In an outrunner motor for a drone, 42 magnets spin round a fixed stator at up to 1,800 rpm, and this part carries them and closes their magnetic circuit. The magnets form a ring 165.94 mm outside and 18 mm tall, 0.26 kg in all. Above, the part is bonded to the motor's bell, which has a spigot 167.54 mm in diameter and 4 mm long under a flat shoulder. From that shoulder the magnets lie 9 to 27 mm down, the stator's windings reach 31 mm down, and the fixed base starts at 36. Mass counts, and so does rust. 2,400 a year.

Magnetism sets the wall here, not strength. At 1,800 rpm the magnets put only about 3 MPa of hoop stress in the steel. Half of each magnet's flux, from a width of about 5.5 mm at some 0.7 T, must turn round in the wall; at 2 T that takes about 1.9 mm. So the ring is 2 mm thick behind the magnets, with a bore of 166 mm and an outside of 170.

Mild steel S235 carries flux well and is cheap. Above and below the magnets no flux needs the full wall, so the bore opens to 167.6 mm there. This saves about 50 g a ring, and the upper relief is also the seat for the bell's spigot.

At 34 mm tall it covers the windings and stays 2 mm clear of the base. It is turned inside and out from tube in one chucking, which keeps both faces true to each other. Then it is powder-coated outside and on its lower face only, with the bore and the upper face masked: a coat of 0.07 mm would take 0.14 mm off the bore's diameter, and the magnets and the spigot have only 0.06 mm of play. Adhesive covers the steel behind both; what stays bare in the two reliefs is brushed with epoxy primer once the magnets are in.

The model, in OpenSCAD:

```openscad
// Rotor ring. z = 0 is the motor's mounting face and z points up; the bell's shoulder is at z = 55.

$fn = 360;

BAND_D = 170;
BAND_BORE = 166;
BAND_RELIEF = 167.6;
BAND_Z = [21, 55];
MAGNET_Z = [28, 46];
CHAMFER = 0.3;

RING_RIM = [
    [BAND_D / 2 - CHAMFER, BAND_Z[0]],
    [BAND_D / 2, BAND_Z[0] + CHAMFER],
    [BAND_D / 2, BAND_Z[1] - CHAMFER],
    [BAND_D / 2 - CHAMFER, BAND_Z[1]]
];
RING_TOP = [
    [BAND_RELIEF / 2 + CHAMFER, BAND_Z[1]],
    [BAND_RELIEF / 2, BAND_Z[1] - CHAMFER],
    [BAND_RELIEF / 2, MAGNET_Z[1] + 1],
    [BAND_BORE / 2, MAGNET_Z[1]]
];
RING_FOOT = [
    [BAND_BORE / 2, MAGNET_Z[0]],
    [BAND_RELIEF / 2, MAGNET_Z[0] - 1],
    [BAND_RELIEF / 2, BAND_Z[0] + CHAMFER],
    [BAND_RELIEF / 2 + CHAMFER, BAND_Z[0]]
];

module rotor_ring() {
    rotate_extrude()
        polygon(concat(RING_RIM, RING_TOP, RING_FOOT));
}

rotor_ring();
```
